- Closes the underside of a robot's base, so that mist and swarf stay out of the wiring room (IP54).
- It lies in a round recess, 292 mm across and 9 mm deep, in a sole that stands on the floor.
- The seat is a ring from 270 to 292 mm, with eight M4 threads on a 281 mm circle, the first at 22.5°.
- A rubber gasket, 0.8 mm when squeezed, lies between.
- Nothing may touch the floor, screw heads of 4 mm included.
- No load but the gasket's pressure; removed only for wiring work.
- 300 a year.

With no load to carry, the plate only has to stay flat between its screws and press the gasket. Laser-cut DC01 steel, deburred and painted, is the cheapest way to get that.

The recess sets the thickness. Of its 9 mm, the gasket takes 0.8 and the screw heads 4. A 2 mm sheet leaves 2.2 mm above the floor; a 4 mm one would leave 0.2 mm and touch on any bump.

The disc is 290 mm across, 1 mm smaller than the recess on each side, so it drops in without fitting. It covers 10 mm of the seat all round. Eight 4.5 mm holes sit on the 281 mm circle, with 2.25 mm of metal left outside each. There is no other opening, since the cables leave elsewhere.

The part in build123d (millimetres):

```python
"""Floor plate."""

import math
from build123d import *

CLEAR = {3: 3.4, 4: 4.5, 5: 5.5, 6: 6.6, 8: 9, 10: 11, 12: 13.5}


def polar(radius, angle, centre=(0, 0)):
    return centre[0] + radius * math.cos(math.radians(angle)), centre[1] + radius * math.sin(math.radians(angle))


def ring(pcd, count, start=0, centre=(0, 0)):
    return [polar(pcd / 2, start + 360 * k / count, centre) for k in range(count)]


def machine(*features):
    for feature in features:
        cutter = feature.cutter()
        with Locations(*feature.places()):
            add(cutter, mode=Mode.SUBTRACT)


FLOOR_PLATE, FLOOR_SPOTS = (290, 2), ring(281, 8, 22.5)


def pierced(spots, d):
    with Locations(*spots):
        Circle(d / 2, mode=Mode.SUBTRACT)


def flat_piece(outline, thickness, *holes):
    with BuildPart() as sheet:
        extrude(outline, amount=thickness)
        machine(*holes)
    return sheet.part


def floor_plate_outline():
    with BuildSketch() as outline:
        Circle(FLOOR_PLATE[0] / 2)
        pierced(FLOOR_SPOTS, CLEAR[4])
    return outline.sketch


result = flat_piece(floor_plate_outline(), FLOOR_PLATE[1])
```
